A 30 × 37 × 4 ball bearing locates the rotor of a robot joint, and its outer race must be held without end play against 100 N of thrust in either direction. Please design what holds it.

Take the race's exposed face as zero. The race covers Ø34.9 to 37. An aluminium boss of Ø40.6 surrounds the bearing, backs the race's far face with a shoulder and stands 3 mm beyond zero. Its bore over those 3 mm is yours to define, but leave at least 1 mm of wall. Through the middle runs a Ø32 collar at 3,030 rpm. A flexing gear cup lies close round the boss, so stay inside its diameter, and stay below 7 mm high because another bearing follows. Everything runs in grease. The bearing must be replaceable. 1,500 a year.

A snap ring would need play in its groove, and end play is ruled out. A threaded ring clamps the race instead. M38 × 0.5 leaves 1.3 mm of boss wall, and the fine pitch suits the short length. With 1 mm of the boss bore kept for thread run-out and 0.3 mm lost to the chamfers at the top, 1.7 mm engages, or 3.4 turns. 100 N over π × 38 × 1.7 × 0.5 mm² is about 1 MPa of shear. Tightening loads the thread more than the thrust does, but even 1,000 N is only about 10 MPa.

The ring is 6061-T6 like the boss, so both expand alike. Its Ø36.8 nose, 0.5 mm high, touches only the outer race. The Ø35 bore clears the spinning collar by 1.5 mm. At 3 mm high it ends flush with the boss. Nose and thread are turned in one chucking so that it bears square.

A slot 3 mm wide and 1 mm deep across the face takes a tubular key with two lugs. Removable thread locker secures it.

The part in CadQuery (millimetres):

```python
"""Bearing retainer."""

import cadquery as cq

RETAINER_D = 38
RETAINER_BORE = 35
RETAINER_H = 3
RETAINER_NOSE, RETAINER_SLOT = (36.8, 0.5), (3, 1)  # diameter and height; width and depth
RETAINER_CHAMFER = 0.3
PLATE_BOSS_D = 40.6

bore_r, outer_r = RETAINER_BORE / 2, RETAINER_D / 2
nose_r, nose_h = RETAINER_NOSE[0] / 2, RETAINER_NOSE[1]

# Half section: radius, height
retainer = (
    cq.Workplane("XZ")
    .polyline([
        (bore_r, 0),
        (nose_r, 0),
        (nose_r, nose_h),
        (outer_r - RETAINER_CHAMFER, nose_h),
        (outer_r, nose_h + RETAINER_CHAMFER),
        (outer_r, RETAINER_H - RETAINER_CHAMFER),
        (outer_r - RETAINER_CHAMFER, RETAINER_H),
        (bore_r, RETAINER_H),
    ])
    .close()
    .revolve(360, (0, 0, 0), (0, 1, 0))
)

width, depth = RETAINER_SLOT
# for a tubular key with two lugs
slot = (
    cq.Workplane("XY", origin=(0, 0, RETAINER_H - depth))
    .box(PLATE_BOSS_D, width, depth, centered=(True, True, False))
)

result = retainer.cut(slot)
```
